Two hub plates, each 3 mm thick, are held 40 mm apart by milled brackets at the arms. Between the brackets their rims need a spacer that keeps the same distance. Each plate has a 3.4 mm hole for it, on one common axis, and an M3 x 10 screw comes in from outside at each end. The hole's centre is 10 mm from the plate's edge.

The arms' forces go through the brackets. The spacer sees only handling, say 100 N when someone leans on the rim, and vibration from the rotors. It sits in an open hub, in damp air. There are seven in a machine, so 1,050 a year.

The length is what matters: 40 mm, the same as the brackets, so that tightening the screws doesn't bow the plates. A lathe holds that easily and taps both ends, so the part is turned from 6061 bar.

A diameter of 6 mm leaves 1.5 mm of wall round an M3 thread. Leaning on the rim with 100 N puts about 5 MPa on that ring of 21 mm².

An M3 x 10 screw passes 3 mm of plate and enters 7 mm. The threads are 9 mm deep, so the screw clamps the plate before it can reach the bottom. The middle 22 mm stays solid, as a through hole would only add drilling. A 0.3 mm chamfer at each end keeps burrs off the plates.

The model, in CadQuery:

```python
"""Hub standoff."""

import cadquery as cq

plate_gap = 40
standoff_d = 6
standoff_tap = 9

d = standoff_d
length = plate_gap
thread = 3
depth = standoff_tap

post = (
    cq.Workplane("XY")
    .circle(d / 2)
    .extrude(length)
    .edges("%CIRCLE")
    .chamfer(0.3)
)

# Flat-bottomed holes, one from each end
bottom_hole = cq.Workplane("XY").circle(thread / 2).extrude(depth)
top_hole = cq.Workplane("XY", origin=(0, 0, length)).circle(thread / 2).extrude(-depth)

result = post.cut(bottom_hole).cut(top_hole)
```
